This plate closes the rear of a slide's body, 170 x 91 mm, and holds a servo motor in line with the ball screw, at x 0 and 41 mm above the machine bed. The body offers M5 threads at x ±76.5, z 10, 70 and 83; the bearing housing offers a 50 mm spigot 4 mm long on the axis and M5 threads at x ±14, z 83; and the motor has an 80 mm flange 8 mm thick with a 70 h7 pilot 3 mm long, four M6 x 20 on a 90 mm circle, 7.2 N m at peak and a 40 mm coupling hub that goes in with it. Sensor leads leave the body's left side slot (z 37.5, 8.5 high) for a junction block on two M4 at x -59, z 20.5 and 54.5, and an earth lead needs an M4 at x 60, z 62; 800 a year.

What matters here is that motor and screw share one axis. The motor's pilot and the housing's spigot are therefore bored in one set-up in a plate of 6061-T6. The 50 mm bore runs right through and lets the 40 mm hub pass. The pilot's recess is 4 mm deep, so the 3 mm pilot never bottoms.

The plate is 17 mm thick. The motor's screws find 12 mm of thread, and the heads of the M5 screws sink 11 mm deep. That matters for the two at x ±14, which partly lie under the motor's flange.

The outline is 168 x 89 mm. Being 1 mm smaller than the body all round, it can't stand proud of the mounting face and lift the slide off its bed. A notch in each side edge continues the body's slot and lets the leads out. The earth thread is left bare, since anodising insulates.

The part in CadQuery (millimetres):

```python
"""Motor plate."""

import math
import cadquery as cq

SIDES = (-1, 1)
DRILL_POINT = 140
MOUTH = 0.3  # chamfer of tapped and reamed holes
LEAD_IN = 0.5  # chamfer of bores, spigots and shaft ends
WIDTH, HEIGHT, CORNER_R = 170, 91, 4
HALF = WIDTH / 2
MOTOR_PLATE_T = 17
AXIS_Z = 41
PLATE_STEP, PLATE_EDGE = 1, 0.4  # the plate is this much smaller than the body all round, and so clears the mounting face
PORT_X, BASE_PORT_Z, COVER_PORT_Z = 76.5, 10, (70, 83)
PLATE_GRIP = 6  # under the heads of the plate screws
SLOT_Z = 37.5
SLOT_H = 8.5
NOTCH_DEPTH, NOTCH_R = 6.5, 3.5
SPIGOT_D = 50
TIE_X = 14  # two screws tie the motor plate to the housing
PILOT_D = 70
PILOT_L = 3
MOTOR_CIRCLE = 90
PILOT_DEPTH = PILOT_L + 1
SOCKET_X = -59
SOCKET_SCREW_Z = 17
EARTH_X = 60
EARTH_Z = 62

# places on the rear face, as (z, x)
PORTS = [(z, side * PORT_X) for side in SIDES for z in (BASE_PORT_Z, *COVER_PORT_Z)]
TIES = [(COVER_PORT_Z[1], side * TIE_X) for side in SIDES]


def turned(corners):
    """A solid of revolution about y, from corners (radius, y)."""
    return cq.Workplane("XY").polyline(corners).close().revolve(360, (0, 0, 0), (0, 1, 0))


def m4_tap(thread, drilled):
    """What one blind M4 hole takes away; its mouth is at y = 0 and looks to the rear."""
    r, core = 4 / 2, 3.3 / 2
    point = core / math.tan(math.radians(DRILL_POINT / 2))
    return turned([(0, 0), (r + MOUTH, 0), (r, -MOUTH), (r, -thread),
                   (core, -thread), (core, -drilled), (0, -drilled - point)])


# the notches continue the body's side slots
notches = (
    cq.Workplane("XZ")
    .pushPoints([(side * HALF, SLOT_Z) for side in SIDES])
    .rect(2 * NOTCH_DEPTH, SLOT_H)
    .extrude(-MOTOR_PLATE_T)
    .edges("|Y")
    .fillet(NOTCH_R)
)
blank = (
    cq.Workplane("XZ", origin=(0, 0, HEIGHT / 2))
    .rect(WIDTH - 2 * PLATE_STEP, HEIGHT - 2 * PLATE_STEP)
    .extrude(-MOTOR_PLATE_T)
    .edges("|Y")
    .fillet(CORNER_R)
    .cut(notches)
    .faces("<Y or >Y")
    .edges()
    .chamfer(PLATE_EDGE)
)

# 80 mm servo flange: pilot 70 h7, four M6 on 90
pilot_y = MOTOR_PLATE_T - PILOT_DEPTH
bore = turned([
    (0, 0),
    (SPIGOT_D / 2 + LEAD_IN, 0),
    (SPIGOT_D / 2, LEAD_IN),
    (SPIGOT_D / 2, pilot_y),
    (PILOT_D / 2, pilot_y),
    (PILOT_D / 2, MOTOR_PLATE_T - LEAD_IN),
    (PILOT_D / 2 + LEAD_IN, MOTOR_PLATE_T),
    (0, MOTOR_PLATE_T),
]).translate((0, 0, AXIS_Z))

plate = (
    blank.cut(bore)
    .copyWorkplane(cq.Workplane("ZX", origin=(0, MOTOR_PLATE_T, 0)))
    .pushPoints(PORTS + TIES)
    .cboreHole(5.5, 9.5, MOTOR_PLATE_T - PLATE_GRIP)
)
plate = (
    plate.copyWorkplane(cq.Workplane("ZX", origin=(0, MOTOR_PLATE_T, AXIS_Z)))
    .polarArray(MOTOR_CIRCLE / 2, 45, 360, 4)
    .cskHole(6, 6 + 2 * MOUTH, 90)
)

socket_tap = m4_tap(9, 12)
for s in SIDES:
    plate = plate.cut(socket_tap.translate((SOCKET_X, MOTOR_PLATE_T, SLOT_Z + s * SOCKET_SCREW_Z)))
plate = plate.cut(m4_tap(11.5, 14).translate((EARTH_X, MOTOR_PLATE_T, EARTH_Z)))  # its thread is left bare

result = plate
```
